- Closes one arm of a drone's camera yoke and holds the bearing opposite the pitch motor.
- Measure from the camera's centre, outwards along the pitch axis.
- Yoke arm: from 17.5 to 21.5 mm, with a 15.6 mm hole on the axis. Two M2 inserts in its outer face, 11.3 mm behind the axis and 3.7 mm above and below.
- Bearing: 3 × 7 × 3 mm, inner ring 4.3 mm outside, from 18 to 21 mm. A 3 mm pin, already pressed in, ends flush with its outer side.
- The turning camera begins at 16.8 mm.
- The yoke rolls 45° each way about the fore-and-aft axis through the camera's centre. Above it stands a neck that doesn't roll, 17.6 mm across, its underside 23 mm over the centre and its lower edge bevelled 1 mm at 45°. To save the leads, the cap's rim stops on this neck at 48°.
- Load: half of a 40 g head, 4 N in a 20 g knock.
- Light matters, since the motors swing this piece. Outdoors, 60 a year.

At 4 N strength is no issue; weight and a true bearing seat are. PA12 printed in powder gives a light cap with no tooling. As printed, though, a 7 mm hole is too uncertain for a bearing, so the seat is milled afterwards to 7.02 mm. The outer ring is then bonded in.

The cap is a 3 mm plate on the yoke's outer face, with a tail reaching back to the two countersunk screws. A 15.3 mm boss reaches in through the yoke's hole and brings the bearing to its place. It ends at 18 mm, 1.2 mm short of the turning camera. The plate's rim, 9.5 mm above the axis at 23.8 mm out, clears the neck at 45° of roll and meets it at 48°.

Behind the seat a 5.4 mm relief goes 1 mm deeper. The outer ring rests on the step round it, while inner ring and pin turn free of the plastic. About 4 mm of nylon surrounds the bearing.

CAD program (CadQuery, mm):

```python
"""Idler cap. The origin is the camera's centre; outwards is -x, back is +y and up is +z."""

import math
import cadquery as cq

M2_CLEAR = 2.3
BEARING_PLAY = 0.02
GM_ROOM = 15.6
HUB_D = 19
YOKE_H = 14
YOKE_OUT = 21.5
CAP_OUT = 24.5
CAP_SCREW, CAP_TAIL, CAP_SLANT = (11.3, 3.7), 14, 35
IDLER_D = 7
IDLER_W = 3
IDLER_X = -18


def tan(degrees):
    return math.tan(math.radians(degrees))


def pair(x, y):
    return [(x, y), (x, -y)]


CAP_SCREWS = pair(*CAP_SCREW)
CSK_D = 4.5


def yoke_slant(x):
    """How far back the yoke's slanting outside lies at that width."""
    return CAP_TAIL + (CAP_OUT - x) / tan(CAP_SLANT)


def yoke_cap():
    """Plate and tail with their screw holes."""
    tail_end = yoke_slant(YOKE_OUT + 0.8)
    tail = (
        cq.Workplane("XY")
        .polyline([
            (-YOKE_OUT, 0),
            (-CAP_OUT, 0),
            (-CAP_OUT, CAP_TAIL),
            (-YOKE_OUT - 0.8, tail_end),
            (-YOKE_OUT, tail_end),
        ])
        .close()
        .extrude(YOKE_H / 2, both=True)
    )
    outside = cq.Plane(origin=(-CAP_OUT, 0, 0), xDir=(0, 1, 0), normal=(-1, 0, 0))
    return (
        cq.Workplane("YZ", origin=(-CAP_OUT, 0, 0))
        .circle(HUB_D / 2)
        .extrude(CAP_OUT - YOKE_OUT)
        .faces("<X")
        .edges()
        .chamfer(0.7)
        .union(tail)
        .copyWorkplane(cq.Workplane(outside))
        .pushPoints(CAP_SCREWS)
        .cskHole(M2_CLEAR, CSK_D, 90)
    )


def make_idler_cap():
    boss = (
        cq.Workplane("YZ", origin=(-YOKE_OUT, 0, 0))
        .circle((GM_ROOM - 0.3) / 2)
        .extrude(IDLER_X + YOKE_OUT)
    )
    return (
        yoke_cap()
        .union(boss)
        .copyWorkplane(cq.Workplane("YZ", origin=(IDLER_X, 0, 0)))
        .pushPoints([(0, 0)])
        .cboreHole(IDLER_D - 1.6, IDLER_D + BEARING_PLAY, IDLER_W, depth=IDLER_W + 1)
    )


result = make_idler_cap()
```
